- Function: two of these plates, fixed to an excavator's boom head, give a pair of hydraulic cylinders something to push on when they roll the arm 45° each way.
- Datum: the roll axis. A welded steel boss, 296 mm across, lies on it and passes through both plates.
- Cylinder pins, 60 mm: 216 mm either side of the axis and 42 mm below it.
- The plates stand 132 mm apart, with the cylinders' eyes between them.
- Each pin's keeper needs an M12 thread 64 mm straight above the pin.
- Each cylinder pushes with up to 333 kN, shared by the two plates. The push comes from below and swings about 50° either side of vertical. While one cylinder pushes, the other pulls its pin downward with up to 246 kN, shared and swinging likewise.
- Falling stone and spray.
- 20 a year.

Each pin hole sees 166 kN from changing directions, so it needs steel all round and not only above. A 40 mm S355 plate gives 166 kN / (60 × 40) = 69 N/mm² on the bore.

The outline is a ring of 182 mm radius round the boss, with a 68 mm radius ear at each pin and straight flanks between. That leaves 38 mm outside each pin hole and about 41 mm between it and the boss. On the thinner side the net section carries 166 kN / (2 × 38 × 40) = 55 N/mm². The ring keeps about 33 mm round the boss.

The plate is flame or laser work. Its centre hole is cut 1.5 mm over the boss, because cut holes and welded bosses both scatter. The pin holes are bored through both plates after welding, so that the pins slide in straight, and the keeper threads are tapped at the same time.

The part in build123d (millimetres):

```python
"""Swivel yoke."""

import cmath
import math
from build123d import *

SWIVEL_PIN = 60
TACK = 1.5
FLAG_REACH = 64
TRUNNION_BOSS = (296, 262)
YOKE = 40
SWIVEL_LEVER = (216, -42)
AXES = {"x": Vector(1, 0, 0), "y": Vector(0, 1, 0), "z": Vector(0, 0, 1)}
SIDES = (1, -1)  # left, right
CUT = Mode.SUBTRACT


def unit(z):
    return z / abs(z)


def spot(z):
    return Vector(z.real, z.imag)


def polar(r, angle, about=(0, 0)):
    return about[0] + r * math.cos(math.radians(angle)), about[1] + r * math.sin(math.radians(angle))


def linked(nodes, closed):
    """Edges through nodes (start, middle of an arc or None, end), with lines between them."""
    edges = []
    for k, (a, mid, b) in enumerate(nodes):
        if abs(b - a) > 1e-6:
            edges.append(Edge.make_line(spot(a), spot(b)) if mid is None else Edge.make_three_point_arc(spot(a), spot(mid), spot(b)))
        if (closed or k + 1 < len(nodes)) and abs((after := nodes[(k + 1) % len(nodes)][0]) - b) > 1e-6:
            edges.append(Edge.make_line(spot(b), spot(after)))
    return edges


def belt_edges(wheels):
    centres, radii, nodes = [complex(*w[:2]) for w in wheels], [w[2] if len(w) > 2 else 0 for w in wheels], []
    outs = [-1j * unit(c - centres[k - 1]) * cmath.exp(-1j * math.asin((radii[k] - radii[k - 1]) / abs(c - centres[k - 1]))) for k, c in enumerate(centres)]
    for c, r, a, b in zip(centres, radii, outs, outs[1:] + outs[:1]):
        wrap = math.copysign(cmath.phase(b / a if r > 0 else a / b) % math.tau, r)
        nodes.append((c + r * a, c + r * a * cmath.exp(0.5j * wrap), c + r * b))
    return linked(nodes, True)


def belt(*wheels):
    """The shape that a belt takes, anticlockwise, round points (u, v) and circles (u, v, r); a negative r is hollow."""
    return Face(Wire(belt_edges(wheels)))


def disc(d, at=(0, 0)):
    return Pos(*at) * Face(Wire.make_circle(d / 2))


def across(axis, level):
    """The sketch plane across an axis: its u and v are (y, z), (x, z) or (x, y)."""
    return {"x": Plane.YZ.offset(level), "y": Plane.XZ.offset(-level), "z": Plane.XY.offset(level)}[axis]


def pointing(frame, way):
    """A direction of a frame, "+x" or three numbers, as seen from outside."""
    way = AXES[way[1]] * int(way[0] + "1") if isinstance(way, str) else Vector(way).normalized()
    return (frame * Pos(way)).position - frame.position


def layer(axis, a, b, *shapes, mode=Mode.ADD, on=Location()):
    """Extrudes flat shapes along an axis from a to b."""
    extrude([on * across(axis, a).location * s for s in shapes], b - a, pointing(on, "+" + axis), mode=mode)


def through(axis, *shapes, span=(-4000, 4000), on=Location()):
    layer(axis, *span, *shapes, mode=CUT, on=on)


def holes(axis, d, *points, span=(-4000, 4000), on=Location()):
    through(axis, *(disc(d, p) for p in points), span=span, on=on)


def boss_holes(axis, d, *points):
    """Cut with room for the torch's scatter and the bar's; each boss lies in the bottom of its hole when it is tacked."""
    holes(axis, d + TACK, *((u, v + TACK / 2) for u, v in points))


LEVERS = [(s * SWIVEL_LEVER[0], SWIVEL_LEVER[1]) for s in SIDES]

with BuildPart() as p:
    layer("x", 0, YOKE, belt((0, 0, 182), (*LEVERS[1], 68), (0, -1, 181.5), (*LEVERS[0], 68)))
    boss_holes("x", TRUNNION_BOSS[0], (0, 0))
    holes("x", SWIVEL_PIN, *LEVERS)
    holes("x", 12, *(polar(FLAG_REACH, 90, at) for at in LEVERS))

result = p.part
```
